Front end of a thermal camera's pod, holding the window through which it looks. Datum: the tube's axis and its front end face; x across, y up.

- Tube: 92 mm across with flats at ±41; wall 2.5, one flat 7 thick. A rubber ring on its end is squeezed to 1.6 mm.
- Window: germanium, 32 mm across and 3 thick, bonded in from the front.
- Camera lens: 26 mm across, reaching 2.6 mm ahead of the tube's end.
- The camera's sheet bracket bears on this part 2.4 mm inside the tube, with two M3 screws at (±21, 21).
- Two tie rods with 5 mm M3 studs end on the same plane, at (29, −22) and (−29, 22).
- The front may reach 17 mm ahead of the tube.
- Dripping water; 40 a year.

Window seat, spigot and threads must line up, so I mill them all from one piece of 6061 plate. I powder-coat it with seat, spigot and threads masked: a coat of about 0.08 mm a side would take 0.16 of the window's 0.2 mm of play, and clog the threads.

The flange is 8 mm thick, and its front ends up 9.6 mm ahead of the tube. A 4 mm spigot fits the tube with 0.2 mm of play, and its end is the plane on which bracket and rods bear.

The window drops into a 32.2 mm seat, 4.5 mm deep, so its face lies 1.5 mm behind the front and is shielded from knocks. It rests on a ledge about 2 mm wide round a 28 mm bore, which clears the 26 mm lens. Behind a 6 mm wall the bore opens to 52 mm. The lens stops 1 mm short of that wall.

All four M3 threads are blind, 7 mm deep from the back, so no screw opens a way for water. The front edge is chamfered, and a shallow V groove runs round the window.

The part in build123d (millimetres):

```python
"""Thermal bezel."""

from build123d import *

POD_W = 82
POD_D = 92
POD_WALL = 2.5
POD_PAD = 7
BEZEL_T = 8
SPIGOT = 4
TIE_RODS = [(29, -22), (-29, 22)]
SLED_SCREWS = [(-21, 21), (21, 21)]
GERMANIUM_D = 32
BEZEL_RING_D = 62
GLASS_BORE = 52
GERMANIUM_BORE = 28
GERMANIUM_DEPTH = 4.5
THERMAL_WALL = 6
WINDOW_PLAY = 0.2
PITCH = {1.6: 0.35, 3: 0.5, 4: 0.7, 5: 0.8, 6: 1, 8: 1.25, 10: 1.5, 12: 1.5}  # ISO 261; M12 is the fine thread of a cable gland
TAP_DRILL = {1.6: 1.25, 3: 2.5, 4: 3.3, 5: 4.2, 6: 5, 8: 6.8, 10: 8.5, 12: 10.5}  # ISO 2306
DOWN = (Align.CENTER, Align.CENTER, Align.MAX)


def under(places, depth=0):
    """The same places, seen from the far side of a wall."""
    return [p * Location((0, 0, -depth), (180, 0, 0)) for p in places]


def outline(points):
    """A polygon; a third number rounds that corner."""
    area = sum(p[0] * q[1] - p[1] * q[0] for p, q in zip(points, points[1:] + points[:1]))
    with BuildSketch() as sketch:
        Polygon(*[p[:2] for p in (points if area > 0 else points[::-1])], align=None)
        for p in points:
            if len(p) > 2:
                fillet(sketch.vertices().sort_by_distance((p[0], p[1], 0))[0], p[2])
    return sketch.sketch


def pad(sketch, plane, amount, mode=Mode.ADD):
    """Extrudes a sketch from a plane, or from that height."""
    plane = plane if isinstance(plane, Plane) else Plane.XY.offset(plane)
    extrude(plane * sketch, amount, dir=plane.z_dir, mode=mode)


def turn(profile, mode=Mode.ADD):
    """Revolves (diameter, z) points about Z; a third number chamfers that corner."""
    corners, points = [Vector(p[0] / 2, p[1]) for p in profile], []
    for k, p in enumerate(profile):
        here, sides = corners[k], (corners[k - 1], corners[(k + 1) % len(corners)])
        points += [here + (q - here).normalized() * p[2] for q in sides] if len(p) > 2 else [here]
    revolve(Plane.XZ * outline([(p.X, p.Y) for p in points]), Axis.Z, mode=mode)


def drill(places, d, depth):
    with Locations(*places):
        Cylinder(d / 2, depth, align=DOWN, mode=Mode.SUBTRACT)


def tap(places, d, depth):
    """A blind tapped hole; the tap drill goes two pitches further."""
    drill(places, TAP_DRILL[d], depth + 2 * PITCH[d])
    drill(places, d, depth)


BEZEL_BACK, BEZEL_CHAMFER = -BEZEL_T - SPIGOT, 1


def pod_section(inset=0, left=None, right=None):
    """A circle with two flats."""
    left, right = [POD_W / 2 - (inset if flat is None else flat) for flat in (left, right)]
    with BuildSketch(mode=Mode.PRIVATE) as section:
        Circle(POD_D / 2 - inset)
        with Locations(((right - left) / 2, 0)):
            Rectangle(left + right, POD_D, mode=Mode.INTERSECT)
    return section.sketch


def pod_spigot(play=0.2):
    return pod_section(POD_WALL + play, POD_PAD + play, POD_PAD + play)


def bezel_blank():
    """z = 0 is the front."""
    with BuildPart() as bezel:
        pad(pod_section(), 0, -BEZEL_T)
        chamfer(bezel.edges().group_by(Axis.Z)[-1], BEZEL_CHAMFER)
        pad(pod_spigot(), -BEZEL_T, -SPIGOT)
        tap(under([Location(p) for p in TIE_RODS + SLED_SCREWS], -BEZEL_BACK), 3, 7)
    return bezel.part


with BuildPart() as bezel:
    add(bezel_blank())
    seat = GERMANIUM_D + WINDOW_PLAY
    turn([(0, 0), (seat + 2 * BEZEL_CHAMFER, 0), (seat, -BEZEL_CHAMFER), (seat, -GERMANIUM_DEPTH), (GERMANIUM_BORE, -GERMANIUM_DEPTH), (GERMANIUM_BORE, -THERMAL_WALL), (GLASS_BORE, -THERMAL_WALL),
          (GLASS_BORE, BEZEL_BACK), (0, BEZEL_BACK)], Mode.SUBTRACT)
    turn([(BEZEL_RING_D - 2 * BEZEL_CHAMFER, 0), (BEZEL_RING_D, -BEZEL_CHAMFER), (BEZEL_RING_D + 2 * BEZEL_CHAMFER, 0)], Mode.SUBTRACT)

result = bezel.part
```
